Carries the thumb's push down a pipette's handle to the sleeve that strips the tips.
- Runs parallel to the pipette's axis, 9.3 mm from it.
- Lower end: rests on the sleeve's flat polypropylene rim, which lies between radii 8.0 and 10.6 mm from that axis. The sleeve may stand at any angle.
- A coupling nut of 7.9 mm radius turns inside the rim and must not be touched.
- Upper end: pressed into the plastic thumb button, whose stem begins 101 mm above the rim and is 4.4 mm deep. The button's hole is made to suit.
- A return spring round the rod lifts the button.
- Stroke 6 mm, thrust up to 35 N.
- Wiped with 70% ethanol at the lower end.
- 10,000 a year.

Between the nut and the rod's axis there are 9.3 - 7.9 = 1.4 mm, so the rod can't reach 2.8 mm in diameter. At 2.5 mm it clears the nut by 0.15 mm and stands wholly on the rim.

Slenderness is the next question. The rod is 103.5 mm long, and as a pin-ended steel column it buckles at about 340 N, nearly ten times the thumb's push. An unfilled plastic rod of this size would be some sixty times less stiff and would bow. Stainless wire needs no coating against the ethanol.

It goes 2.5 mm into the button. That is enough, since the thumb pushes it home and only its own 4 g and slight friction pull it out. Both ends have a 0.3 mm chamfer: the upper one leads into the button, and the lower one keeps a sharp edge off the rim. The end face that is left presses with 12 MPa, which polypropylene bears. A straight rod without a head is cut from straightened wire, and both its ends are then chamfered.

The part in FreeCAD (millimetres):

```python
"""Ejector rod. It lies along Y on its own axis, button end at +Y; the sleeve's rim is at y = -0.4."""

import FreeCAD as App
import Part
from FreeCAD import Vector

SLEEVE_TOP = -0.4
ROD_D = 2.5
ROD_TOP = 103.1
ROD_CHAMFER = 0.3


def round_bar(d, y0, y1):
    return Part.makeCylinder(d / 2, y1 - y0, Vector(0, y0, 0), Vector(0, 1, 0))


rod = round_bar(ROD_D, SLEEVE_TOP, ROD_TOP)
rims = [e for e in rod.Edges if isinstance(e.Curve, Part.Circle)]
result = rod.makeChamfer(ROD_CHAMFER, rims)
Part.show(result)
```
